A robot throws table-tennis balls with a long springy blade. This part stands the blade upright on the robot's attachment plate, and pupils or repairers can snap it off again. 5,000 a year.

The plate's top is z = 0, its centre the origin.
- Plate: 37.3 mm radius; holes of 4.8 mm on an 8 mm grid, at x and y = ±4, ±12, ±20 and so on, except at (±12, ±12). Counterbores are 6.2 × 0.8 mm. The catching edge is 7 mm down; keep above 8.3 mm down.
- Blade: sheet 1.5 mm thick and 56 mm wide, midplane at x = 0, lower end at z = 3. Two 2.9 × 9.5 screws pass it at y = ±15, z = 13, from the +x side.

If a hand stops the throw, the blade's tip is pushed along x with 3.4 N, 332 mm above its lower end. That is 1.1 N m at the foot.

The stopped throw decides the foot. It reaches x = ±25, with four pegs in each row at x = ±20. Draft lifts the sole slightly outboard of x = ±15.3, so it tips about that edge. The far row is 35 mm away and takes 1.1 / 0.035 = 31 N, about all that its four barbs are expected to hold, so this is to be tested on the first mouldings.

Each peg is split. A stout leg takes side load; a 1.3 mm sprung leg carries a 0.35 mm barb that catches 7.15 mm down. Pegs end at 8.1 mm.

The blade lies against an upright 60 mm wide, 20 mm high and 2.5 mm thick, between two lips 56.4 mm apart that keep it from twisting. Three gussets behind brace the upright against the throw. The screws pass the blade and bite 8 mm into 6 mm bosses.

ABS gives the pegs enough spring. The part is injection moulded and parted at the blade's seat, with one slide from below for the flat sole and the stout legs.

The model, in build123d:

```python
"""Arm holder. A pegged foot with a ribbed upright; the blade lies between two lips on its +x face."""

import math
from build123d import *

RIB = 1.3
RIB_DRAFT = 0.6
LEAD_IN = 0.4
PILOT_D = 2.3
BOSS_D = 6
PEG_PITCH = 8
PEG_HOLE_D = 4.8
PEG_LATCH = 7
PEG_D, PEG_L, PEG_ROOT = 4.7, 8.1, 0.5  # split pegs of the accessories, in two rows of four
PEG_LEG, PEG_SLIT, PEG_BARB, PEG_HOLD = 1.3, 1.3, 0.35, 75  # the sprung leg, and the angle of its barb's holding face
PEG_PLAY = 0.15  # between the latching edge and the barb's foot
PEG_ROW = [(k - 1.5) * PEG_PITCH for k in range(4)]
ARM_T = 1.5
ARM_ROOT_W = 56
HOLDER_W, HOLDER_H, HOLDER_T, HOLDER_LIP = 60, 20, 2.5, 2.2
FOOT_T, FOOT_TOE, HOLDER_PEG_SPAN = 3, (25, 17), 5 * PEG_PITCH
GUSSETS, ARM_SCREW, ARM_BOSS_L = (-8, 0, 8), (15, 10), 10.5  # the screws' place across and along the blade


def slope(degrees):
    return math.tan(math.radians(degrees))


def post(d, root, tip, draft=RIB_DRAFT):
    """A drafted round post on z, d across at its tip."""
    with BuildPart() as part:
        with BuildSketch(Plane.XZ):
            Polygon((0, root), (d / 2 + abs(tip - root) * slope(draft), root), (d / 2, tip), (0, tip), align=None)
        revolve()
    return part.part


def turned(*profile):
    """A body of revolution about z from (radius, z) points."""
    with BuildPart() as part:
        with BuildSketch(Plane.XZ):
            Polygon(*profile, align=None)
        revolve()
    return part.part


def bore(d, floor, mouth, draft=RIB_DRAFT):
    """A round hole on z, d across at half its depth, with a lead-in at its mouth."""
    lead = math.copysign(LEAD_IN, mouth - floor)
    lean = (abs(mouth - floor) - LEAD_IN) / 2 * slope(draft)
    return turned((0, floor), (d / 2 - lean, floor), (d / 2 + lean, mouth - lead), (d / 2 + lean + 2 * LEAD_IN, mouth + lead), (0, mouth + lead))


def pair(x, z):
    return (-x, z), (x, z)


def peg():
    """A split peg that hangs from z = 0. Its stout leg takes the side loads; the sprung one, toward +x, has the barb.
    Eight barbs go in with about 30 N and hold 60 N or more, so the magnets that hold the plate to the robot let go first."""
    catch = PEG_LATCH + PEG_PLAY
    r = PEG_D / 2 - catch * slope(RIB_DRAFT)
    out = PEG_HOLE_D / 2 + PEG_BARB - r
    with BuildPart() as barb:
        for depth, shift, radius in ((catch, 0, r - 0.02), (catch + out * slope(90 - PEG_HOLD), out, r - 0.02), (PEG_L, 0, r - 0.12)):
            with BuildSketch(Plane.XY.offset(-depth)):
                with Locations((shift, 0)):
                    Circle(radius)
        loft(ruled=True)
    with BuildPart() as part:
        add(turned((0, 0.5), (PEG_D / 2 + PEG_ROOT, 0.5), (PEG_D / 2 + PEG_ROOT, 0.1), (PEG_D / 2, -PEG_ROOT), (r, -catch), (r - 0.1, -PEG_L), (0, -PEG_L)))
        add(barb.part)
        with BuildSketch(Plane.XZ) as slit:
            outer, lean = PEG_D / 2 - PEG_LEG, PEG_L * slope(RIB_DRAFT)
            Polygon((outer, 0), (outer - PEG_SLIT, 0), (outer - PEG_SLIT - lean, -PEG_L), (outer + lean, -PEG_L), align=None)
            fillet(slit.vertices().group_by(Axis.Y)[-1], 0.4)
        extrude(amount=PEG_D, both=True, mode=Mode.SUBTRACT)
    return part.part


def sole(span, side):
    """An accessory's underside outboard of its pegs."""
    return Plane((side * (span / 2 - PEG_D), 0, 0), z_dir=(-side * slope(RIB_DRAFT), 0, 1))  # drafted for the steel that forms the barbs


def pegged(body, span):
    """A body that stands on z = 0, with two rows of pegs under it."""
    with BuildPart() as part:
        add(body)
        for side in (-1, 1):
            split(bisect_by=sole(span, side))
        with PolarLocations(span / 2, 2):
            with Locations(*[(0, y) for y in PEG_ROW]):
                add(peg())
    return part.part


face, back, half = -ARM_T / 2, -ARM_T / 2 - HOLDER_T, HOLDER_W / 2
toe_x, toe_y = FOOT_TOE
along_x = Plane.YZ.offset(face)
screws = [(y, FOOT_T + z) for y, z in pair(*ARM_SCREW)]
with BuildPart() as holder:
    with BuildSketch(Plane.XZ):
        Polygon((-toe_x, 0), (toe_x, 0), (toe_x, FOOT_T - 0.4), (face, FOOT_T), (-toe_x, FOOT_T - 0.4), align=None)
    extrude(amount=half, both=True)
    with BuildSketch() as plan:
        Polygon(*[(x, side * y) for side in (1, -1) for x, y in ((toe_x, toe_y), (HOLDER_T, half), (back, half), (-toe_x, toe_y))[::side]], align=None)
        fillet(plan.vertices().filter_by_position(Axis.Y, -toe_y, toe_y), 3)
    extrude(amount=FOOT_T, mode=Mode.INTERSECT)
    with BuildSketch(along_x):
        Rectangle(HOLDER_W, HOLDER_H, align=(Align.CENTER, Align.MIN))
    extrude(amount=-HOLDER_T)
    with BuildSketch(along_x):
        Rectangle(HOLDER_W, HOLDER_H, align=(Align.CENTER, Align.MIN))
        Rectangle(ARM_ROOT_W + 0.4, HOLDER_H, align=(Align.CENTER, Align.MIN), mode=Mode.SUBTRACT)
    extrude(amount=HOLDER_LIP)
    for y in GUSSETS:
        with BuildPart(mode=Mode.PRIVATE) as gusset:
            with BuildSketch(Plane.XY.offset(1)):
                Polygon((back, y - 0.9), (back, y + 0.9), (2 - toe_x, y + RIB / 2), (2 - toe_x, y - RIB / 2), align=None)
            extrude(amount=HOLDER_H, dir=(0, 0, 1))
            split(bisect_by=Plane((back, 0, HOLDER_H - 1), z_dir=(FOOT_T + 1 - HOLDER_H, 0, toe_x + back - 2)), keep=Keep.BOTTOM)
        add(gusset.part)
    with Locations(along_x), Locations(*screws):
        add(post(BOSS_D, 0, -ARM_BOSS_L))
        add(bore(PILOT_D, 1.7 - ARM_BOSS_L, 0), mode=Mode.SUBTRACT)

result = pegged(holder.part, HOLDER_PEG_SPAN)
```
